Please design the piece that puts a small servo motor on the last gear of a robot's wrist. Numbers run from the motor's face towards the gear.

The motor is 40 mm square, its corners rounded to 53 mm across, with a pilot 30 mm across and 3 mm high, four M4 clearance holes on a 46 mm circle at its corners, and a shaft 20 mm long with an oil seal on it. The gear's case has a 38 mm spigot, 3 mm long, pointing at the motor, and four M3 threads on a 47 mm circle. The gear's input hub ends 12 mm beyond the case's face, and the shaft should end flush with it. The motor and your piece slide into a 56 mm bore in the wrist; the gear's flange, 73 mm across, stays outside on the wrist's face. The gear's own screws take the tool's torque; you carry the 0.62 kg motor and about 1 N m. Grease from the gear must not leak out. 1,500 a year.

The shaft fixes the thickness: 20 mm long, less the 12 mm it enters the gear, leaves 8 mm. The load is small, so I turn a ring from aluminium 6061.

Its bore centres both neighbours. It is 30 mm wide for 4.5 mm, which takes the motor's pilot, then 38 mm for 3.5 mm, which takes the gear's spigot with half a millimetre to spare. The outside is 55.97 mm, a sliding fit in the wrist.

Four M4 threads take the motor at its corners. The four M3 screws to the gear sit at 45° to them, with their heads sunk 4 mm. There they lie just outside the motor's flats, so a key reaches them with the motor already on. Both flat faces are unbroken round the bore and go on with liquid sealant, which keeps the grease in there; along the shaft, the motor's oil seal stops it.

The model, in CadQuery:

```python
"""Motor adapter."""

import cadquery as cq

CLEAR = {3: 3.4, 4: 4.5, 5: 5.5, 6: 6.6, 8: 9, 10: 11, 12: 13.5, 14: 15.5}
LEAD_IN = 0.5
MOTOR_40_CIRCLE = 46
CASE_6_CIRCLE = 47

# turned ring with a recess at the top, all outer corners chamfered
adapter = (
    cq.Workplane("XY")
    .circle(55.97 / 2)
    .circle(30 / 2)
    .extrude(8)
    .faces(">Z")
    .workplane()
    .hole(38, 8 - 4.5)
    .edges(cq.selectors.StringSyntaxSelector("<Z or >Z") + cq.selectors.RadiusNthSelector(0))
    .chamfer(LEAD_IN)
)

# tapped through for the motor, sunk screw holes for the case
result = (
    adapter.faces("<Z")
    .workplane(origin=(0, 0, 0))
    .polarArray(MOTOR_40_CIRCLE / 2, 45, 360, 4)
    .hole(4)
    .faces("<Z")
    .workplane(origin=(0, 0, 0))
    .polarArray(CASE_6_CIRCLE / 2, 0, 360, 4)
    .cboreHole(CLEAR[3], 6, 4)
)
```
